Two circuit boards in a vacuum gauge measure very small currents and need an earthed screen round them. Heights count from the underside of the screen's floor, which rests on a plastic base.

Inside:
- boards 51.5 mm across, at 15.4 to 17 mm and 29 to 30.6 mm;
- three standoffs clamp the floor and earth it; their M3 screws pass through from below on a 43 mm circle at 15°, 135° and 255°.

Outside:
- a plastic cap whose room narrows from 56.9 mm at the floor to 53.8 mm at height 35 mm. Two ribs on its wall stand further in: 27.2 mm from the axis at the floor and 26.8 mm at height 35 mm.

Through the floor:
- the cell's cover, 28.7 mm across. Beside it an earth spring ends 0.5 mm above the floor and reaches 17.3 mm from the axis; the floor must not foul it.

Under the floor:
- a loose M3 nut in an open pocket, between 16.9 and 19.3 mm from the axis, which the floor should keep in.

The screen should reach past the upper board.

A screen without a seam is a drawn cup. Brass C260 draws well, and a tin coat keeps its earth contact good.

The bore is 52 mm, 0.25 mm clear of the boards all round. With a 0.4 mm wall the outside is 52.8 mm and leaves about 0.5 mm to the cap's wall at the top, and 0.4 mm to its ribs. The cup is 35 mm high and ends 4.4 mm above the upper board.

Such a cup needs a blank of √(52.8² + 4 × 52.8 × 35) ≈ 101 mm, 1.9 times its diameter. That is close to the limit of one draw, so it is made in two. The bottom corner has a 1.6 mm radius, four thicknesses.

The floor has a 35 mm opening for cover and spring. It still overlaps the nut by 1.8 mm, enough to keep it in its pocket. Three 3.4 mm holes take the screws, and the standoffs clamp the floor round them.

CAD program (CadQuery, mm):

```python
"""Shield."""

import cadquery as cq

M3_FREE = 3.4
POSTS = 3
POST_CIRCLE = 43
POST_START = 15
BOARD_D = 51.5
SHIELD_BORE, SHIELD_T, SHIELD_H, SHIELD_R, SHIELD_EYE = BOARD_D + 0.5, 0.4, 35, 1.6, 35  # its floor is clamped under the standoffs
SHIELD_D = SHIELD_BORE + 2 * SHIELD_T

shield = (
    cq.Workplane("XY")
    .circle(SHIELD_D / 2)
    .extrude(SHIELD_H)
    .faces("<Z")
    .edges()
    .fillet(SHIELD_R)
    .faces(">Z")
    .shell(-SHIELD_T)
    .faces(">Z")
    .workplane(origin=(0, 0, 0))
    .hole(SHIELD_EYE)
    .polarArray(POST_CIRCLE / 2, POST_START, 360, POSTS)
    .hole(M3_FREE)
)

result = shield
```
